We need a base for an operator's console that stands on a concrete floor beside a machine.

The console is a single steel post, a rectangular tube of 140 × 70 mm with its wide side toward the operator. It is welded to the middle of the base. It is about 1.1 m high and carries a 5 kg touch screen and the stop and reset buttons. People lean on it: allow 300 N at 1.2 m, from any side.

The site fixes it with M12 chemical anchors, set with a socket from above while the post is already in place. Cables leave through the post's back wall, so none pass through the base. Cleaning water must be able to drain from the post. Keep it low, since the operator stands right in front of it.

Leaning decides the base: 300 N at 1.2 m is 360 N m. A plate of 460 × 350 mm keeps the anchors far out, at ±195 and ±140 mm. In the weaker direction, toward the operator, the plate tips about its edge with a lever of 315 mm. Each far anchor then pulls with only 360 / (2 × 0.315) = 570 N.

It is laser-cut from 8 mm S235, low enough to stand on. The stress is highest under a sideways push. The plate's edge then carries 360 / 0.425 = 847 N, 160 mm outside the post's face, where the plate is 224 mm wide: 847 × 160 / (224 × 8² / 6) = 57 MPa.

Between the corners the plate does little, so each side is cut back by 75 mm in an arc. That saves weight and costs nothing extra on the laser. The corners are rounded to 12 mm.

Four 16 mm holes take the anchors' studs, well clear of the post for a socket. An M12 chemical anchor needs a 14 mm hole in the concrete, which is drilled through the plate once the post is in place. The usual 13.5 mm clearance hole would stop that drill. A 24 mm washer still covers the 16 mm.

A fifth in the middle lets water out of the tube. The plate lies flat on the concrete, which would shut a hole alone, so a 10 mm slot leads from it under the post's back wall to the plate's back edge. The weld round the post must leave this slot open. Under a push from the front or back, it takes 10 mm from a plate that is 321 mm wide at the post's face: 360 / 0.315 × 140 / (311 × 8² / 6) = 48 MPa, still less than under the sideways push.

The model, in FreeCAD:

```python
"""Console foot."""

import FreeCAD as App
import Part
from FreeCAD import Vector

POST_FOOT_T = 8
CONSOLE_FOOT_L, CONSOLE_FOOT_W, CONSOLE_FOOT_T = 460, 350, POST_FOOT_T
CONSOLE_ANCHORS = [(x, y) for x in (-195, 195) for y in (-140, 140)]
CONSOLE_HOLE, DRAIN_W = 16, 10  # the 14 mm drill for the M12 anchors passes the holes

x, y, toe = CONSOLE_FOOT_L / 2, CONSOLE_FOOT_W / 2, 70
star = []
for s in (-1, 1):
    star += Part.makePolygon([Vector(s * x, -y + toe), Vector(s * x, -y), Vector(s * (x - toe), -y)]).Edges
    star += Part.makePolygon([Vector(s * x, y - toe), Vector(s * x, y), Vector(s * (x - toe), y)]).Edges
    star.append(Part.Arc(Vector(s * x, -y + toe), Vector(s * (x - 75), 0), Vector(s * x, y - toe)).toShape())
    star.append(Part.Arc(Vector(-x + toe, s * y), Vector(0, s * (y - 75)), Vector(x - toe, s * y)).toShape())
foot = Part.Face(Part.Wire(Part.sortEdges(star)[0])).extrude(Vector(0, 0, CONSOLE_FOOT_T))
foot = foot.makeFillet(12, [e for e in foot.Edges if e.BoundBox.ZLength > CONSOLE_FOOT_T / 2])

# four anchors; the middle hole drains the post
holes = [
    Part.makeCylinder(CONSOLE_HOLE / 2, CONSOLE_FOOT_T, Vector(px, py, 0))
    for px, py in [(0, 0)] + CONSOLE_ANCHORS
]
drain = Part.makeBox(DRAIN_W, y, CONSOLE_FOOT_T, Vector(-DRAIN_W / 2, 0, 0))  # leads the water out at the back edge
foot = foot.cut(holes + [drain]).removeSplitter()

result = foot
Part.show(result)
```
